Two of these stop a fly reel's crank from running backward; 600 a year. Measure from the reel's axis, looking from the crank side, with heights from the housing's floor.

The pawl swings on a greased 5 mm post at x 45, y −14, with 3.3 mm between the floor and the post's head. It works on a 36-tooth ratchet wheel at heights 1.3 to 3.2 mm. Tooth tips are at radius 41.3, gullet bottoms at 39.3, and gullets have 0.85 mm radius. The steep face to be caught starts at about x 40, y 0.8 and leans 9° from the x axis, so that it pushes toward the post.

A spring wire presses the pawl inward on its outer side, near x 48.6, y −5.1, and must slide there as the pawl lifts. One pawl may have to take the whole 161 N. Salt water gets in.

Load comes almost straight along the pawl into its post, so a flat piece is strong enough: half-hard 301 stainless sheet, laser-cut, then drilled for the post. At 3.04 mm thick it covers nearly all of the wheel's edge and keeps 0.26 mm of end play under the post's head.

The tip's centre rests near x 40.4, y −0.3. The 9° face then pushes along a line that passes 2.4 mm to the wheel's side of the post, so load pulls the greased pawl deeper into the tooth. The tip's radius is 1 mm, wider than the gullet's 0.85 mm, so it bears on the face and does not wedge in the root.

A hollow belly of 9 mm radius clears the passing teeth. The back is one smooth 12 mm arc for the wire to slide on. The 5.2 mm bore leaves 2 mm of wall in the boss.

CAD program (FreeCAD, mm):

```python
"""Pawl. A claw round its pivot: two arcs join boss and tip.

The origin is on the post's axis, at the pawl's underside; PIVOT and PAWL_NOSE are measured from the reel's axis.
"""

from math import sqrt
import FreeCAD as App
import Part
from FreeCAD import Vector

PIVOT = Vector(45, -14, 0)
PAWL_NOSE = Vector(40.4, -0.3, 0)
PAWL_T, PAWL_BORE, PAWL_BOSS_R, PAWL_TIP_R = 3.04, 5.2, 4.6, 1  # the tip is wider than the gullet, so it bears on the face
PAWL_BACK_R = 12
PAWL_BELLY_R = 9


def meet(a, ra, b, rb):
    """The point ra from a and rb from b, on the left of the way from a to b."""
    span, way = (b - a).Length, (b - a).normalize()
    along = (ra**2 - rb**2 + span**2) / (2 * span)
    left = Vector(0, 0, 1).cross(way)
    return a + way * along + left * sqrt(ra**2 - along**2)


def toward(a, b, distance):
    return a + (b - a).normalize() * distance


PAWL_TIP = PAWL_NOSE - PIVOT
PAWL_BACK = meet(Vector(), PAWL_BACK_R - PAWL_BOSS_R, PAWL_TIP, PAWL_BACK_R - PAWL_TIP_R)
PAWL_BELLY = meet(Vector(), PAWL_BELLY_R + PAWL_BOSS_R, PAWL_TIP, PAWL_BELLY_R + PAWL_TIP_R)

back = [toward(PAWL_BACK, point, PAWL_BACK_R) for point in (Vector(), PAWL_TIP)]
belly = [toward(PAWL_BELLY, point, PAWL_BELLY_R) for point in (PAWL_TIP, Vector())]
back_mid = toward(PAWL_BACK, (back[0] + back[1]) * 0.5, PAWL_BACK_R)
belly_mid = toward(PAWL_BELLY, (belly[0] + belly[1]) * 0.5, PAWL_BELLY_R)

outline = Part.Wire([
    Part.Arc(back[0], back_mid, back[1]).toShape(),
    Part.Arc(back[1], toward(PAWL_TIP, Vector(), -PAWL_TIP_R), belly[0]).toShape(),
    Part.Arc(belly[0], belly_mid, belly[1]).toShape(),
    Part.Arc(belly[1], toward(Vector(), PAWL_TIP, -PAWL_BOSS_R), back[0]).toShape(),
])
pawl = Part.Face(outline).extrude(Vector(0, 0, PAWL_T))
pawl = pawl.cut(Part.makeCylinder(PAWL_BORE / 2, PAWL_T))

result = pawl
Part.show(result)
```
